This part ends the turning of a robot arm's waist if the control fails. Radii are from the waist's axis, heights from the foot's underside.

- It is held in a slot in the fixed column: 10.4 wide, floor at radius 65, straight-sided from height 136 to the column's top at 160. The column's radius is 84. An M5 thread enters the floor radially at height 143.
- A fixed ring of radius 76.5 stands on the column, from height 160 to 179.
- The turning shoulder's underside is at 185.5 and reaches out to radius 88. Its groove, of mean radius 66, is 12 wide and 6 deep. At waist zero a 16 wide window opens the groove outward.
- It must bear the drive's peak torque of 157 N·m, and absorb 28 J in an overrun without harming the castings.
- It is replaced from outside with the joint assembled.
- 300 a year.

The stop has to reach from the column, round the outside of the ring and back in over it, so its side view is a hook. I laser-cut that profile from 10 mm S355 and drill the 5.5 mm screw hole through its edge. The tip is 7 mm wide and enters the groove by 5, leaving 1 to its floor. Ring and shoulder leave 6.5 mm between them; the neck there is 5.2 high and clears both.

Peak torque puts 157 / 0.066 = 2.4 kN on the tip. At 11 mm from the root of the neck that is 26 N·m. The neck's full plastic moment is 5.2 × 10² / 4 × 355 = 46 N·m, and twisting uses much of the rest. So it bears the drive, but bends and twists in a crash: 28 J over about 7 mm means 4 kN, an estimate to be tested. Hardening would spoil this, so the steel stays soft, with zinc against rust. The slot's sides take the blow, and the single screw only holds the stop in.

CAD program (build123d, mm):

```python
"""Waist stop."""

from collections import namedtuple
from functools import cache
from build123d import *

CLEARANCE = {3: 3.4, 4: 4.5, 5: 5.5, 8: 8.4, 10: 11}
PITCH = {3: 0.5, 4: 0.7, 5: 0.8, 6: 1, 8: 1.25, 10: 1.5}
WAIST_STOP = [(65, 136), (84, 136), (84, 150), (91, 157), (91, 178), (84.5, 184.7), (69.5, 184.7), (69.5, 190.5), (62.5, 190.5), (62.5, 179.5), (77.2, 179.5), (77.2, 159.5), (65, 159.5)]
WAIST_STOP_THICK = 10
WAIST_STOP_SCREW = 143


def turned(profile, plane=Plane.XY):
    """A solid of revolution about a plane's normal, from (radius, height) corners."""
    face = Face(Wire.make_polygon([plane.from_local_coords((r, 0, z)) for r, z in profile]))
    return Solid.revolve(face, 360, Axis(plane.origin, plane.z_dir))


Holes = namedtuple("Holes", "name plane points d depth kind above fine", defaults=("drill", 0, 0))


def tap_drill(m, fine=0):
    return m - fine if fine else {8: 6.8}.get(m, round(m - PITCH[m], 1))


def drill(*patterns):
    """Cuts these holes out of the part being built. Threads are plain, at the major diameter."""
    for holes in patterns:
        r, foot = holes.d / 2, -holes.depth
        profile = [(0, holes.above), (r, holes.above), (r, foot), (0, foot)]
        if holes.kind == "tap":
            core, end = tap_drill(holes.d) / 2, foot - 2 * PITCH[holes.d]
            profile[3:] = [(core, foot), (core, end), (0, end - 0.36 * core)]
        elif holes.kind == "sink":  # for an ISO 10642 head
            bore = CLEARANCE[holes.d] / 2
            profile[1:3] = [(1.12 * holes.d, 0), (bore, bore - 1.12 * holes.d), (bore, foot)]
        elif holes.kind == "ream":
            profile[3:] = [(r - 0.1, foot), (r - 0.1, foot - 1), (0, foot - 1 - 0.36 * r)]
        add([turned(profile, holes.plane.shift_origin(holes.plane.from_local_coords(p))) for p in holes.points], mode=Mode.SUBTRACT)


WAIST_STOP_HOLE = Holes("screw hole", Plane.YZ.offset(WAIST_STOP[1][0]), [(WAIST_STOP_SCREW, WAIST_STOP_THICK / 2)], CLEARANCE[5], WAIST_STOP[1][0] - WAIST_STOP[0][0])


def waist_stop_blank():
    with BuildSketch() as blank:
        Polygon(*WAIST_STOP, align=None)
        fillet(vertices(), 0.8)
    return blank.sketch.face()


@cache
def make_waist_stop():
    """Drawn flat: x is the radius and y the height. Its neck bends and twists in a crash."""
    with BuildPart() as stop:
        extrude(waist_stop_blank(), amount=WAIST_STOP_THICK, dir=(0, 0, 1))
        drill(WAIST_STOP_HOLE)
    return stop.part


result = make_waist_stop()
```
